- Carries two nuts behind a server card's processor; sprung heat sink screws pull each nut toward the board with 16 N.
- Datum: x and y from the processor's centre, x to the right and y up as seen from the processor's side of the board; z from the board's back, away from it.
- Nuts at (−13.8, −19.75) and (13.8, 19.75). Each has a shank of 5.0, to be staked flush on the board side, and a head 6.7 across and 0.6 high on the far side. The nuts must not need holding.
- An insulating film, 0.25 thick, lies on the board.
- Capacitors stand in a 21 x 21 field round the centre.
- Besides the nuts' places, the board can bear pressure at (−29.2, 19.75), (29.8, −4.45) and on a patch of 8 x 6 round (15, −12).
- Nothing may pass z 2.67.
- 50,000 a year.

The plate has to stand off the capacitors yet stay within 2.67 mm. Stainless 304 sheet, 0.8 mm thick, with feet pressed 1.5 mm deep, gives 0.25 + 1.5 + 0.8 = 2.55 mm. Its flat part then clears the board by 1.75 mm.

Two feet carry the nuts. On these alone the plate could rock about the line between them, so three more stand on the other permitted places, on both sides of that line. The outline reaches out in arms to the feet and leaves the rest of the board open.

Blanking and pressing suit the shape. The feet's walls slope at 45° and are well rounded, and each foot is less than two sheet thicknesses deep, so the metal stretches little. A round foot keeps a flat 6.8 mm across, just enough for the 6.7 mm nut head, which sits inside the hollow. The nut holes are countersunk 0.3 mm deep on the board side, so the staked metal ends flush and the foot lies flat.

CAD program (CadQuery, mm):

```python
"""Backplate, in the card's coordinates: the processor's centre is at x 69.2, y 40.75.

z points toward the board, from the feet's faces, which lie on the film 0.25 mm off the board's back;
the brief's z is 0.25 minus this z."""

from math import radians, tan
import cadquery as cq

PLATE_T = 0.8
PLATE_OUTLINE = [(33, 66.6, 3.5), (33, 54, 3.5), (48.4, 54, 3), (48.4, 15, 3.5), (74.2, 15, 3.5), (74.2, 26.4, 3),
                 (94.3, 26.4, 1.8), (94.3, 29.6, 1.2), (105.8, 29.6, 4), (105.8, 43.2, 4), (94.3, 43.2, 2.5), (94.3, 66.6, 3.5)]
SINK_SCREWS = [(55.4, 21), (83, 60.5)]
CLOSED_FEET = [(40, 60.5), (99, 36.3)]
EDGE_FOOT, EDGE_FOOT_SIZE = (84.2, 26.4), (7.6, 9.6)
FOOT_D, FOOT_H, FOOT_SLOPE, FOOT_R = 7.5, 1.5, 45, 0.8
SHANK_D, STAKE_H = 5, 0.3  # knurled shank, staked flush into a countersink
CHIP_AT = tuple(sum(v) / 2 for v in zip(*SINK_SCREWS))
BASE = (True, True, False)


def rounded(corners, height):
    """A prism on a polygon from (x, y, radius) corners."""
    shape = cq.Workplane("XY").polyline([c[:2] for c in corners]).close().extrude(height)
    for x, y, radius in corners:
        shape = shape.edges(cq.selectors.NearestToPointSelector((x, y, height / 2))).fillet(radius)
    return shape


def footed(level):
    """All that lies behind one face of the backplate; level is that face's distance from the plate's outer face."""
    z, grow = level - PLATE_T - FOOT_H, level * tan(radians(FOOT_SLOPE / 2))
    spread = grow + FOOT_H / tan(radians(FOOT_SLOPE))
    cone = cq.Solid.makeCone(FOOT_D / 2 + spread, FOOT_D / 2 + grow, FOOT_H)
    feet = (
        cq.Workplane("XY", origin=(0, 0, z))
        .pushPoints(SINK_SCREWS + CLOSED_FEET)
        .eachpoint(lambda loc: cone.moved(loc), True)
    )
    # the edge foot is rooted 1 mm deep, so that its sloped sides end at z
    edge_foot = (
        cq.Workplane("XY", origin=(*EDGE_FOOT, z - 1))
        .box(EDGE_FOOT_SIZE[0] + 2 * spread, EDGE_FOOT_SIZE[1] + 2 * spread, FOOT_H + 1, centered=BASE)
        .edges("|Z").fillet(1.2 + spread)
        .faces(">Z").edges().chamfer(FOOT_H)
    )
    form = (
        cq.Workplane("XY", origin=(*CHIP_AT, z - 10))
        .box(100, 80, 10, centered=BASE)
        .union(feet)
        .union(edge_foot)
        .faces(">Z").edges().fillet(FOOT_R + level)
    )
    flat = form.faces("|Z").faces("<Z[1]").val()
    roots = [edge for wire in flat.innerWires() for edge in wire.Edges()]
    return form.newObject(roots).fillet(FOOT_R + PLATE_T - level)


plate = (
    rounded(PLATE_OUTLINE, -5)
    .intersect(footed(PLATE_T))
    .cut(footed(0))
    .copyWorkplane(cq.Workplane("XY"))
    .pushPoints(SINK_SCREWS)
    .cskHole(SHANK_D, SHANK_D + 2 * STAKE_H, 90)
)

result = plate
```
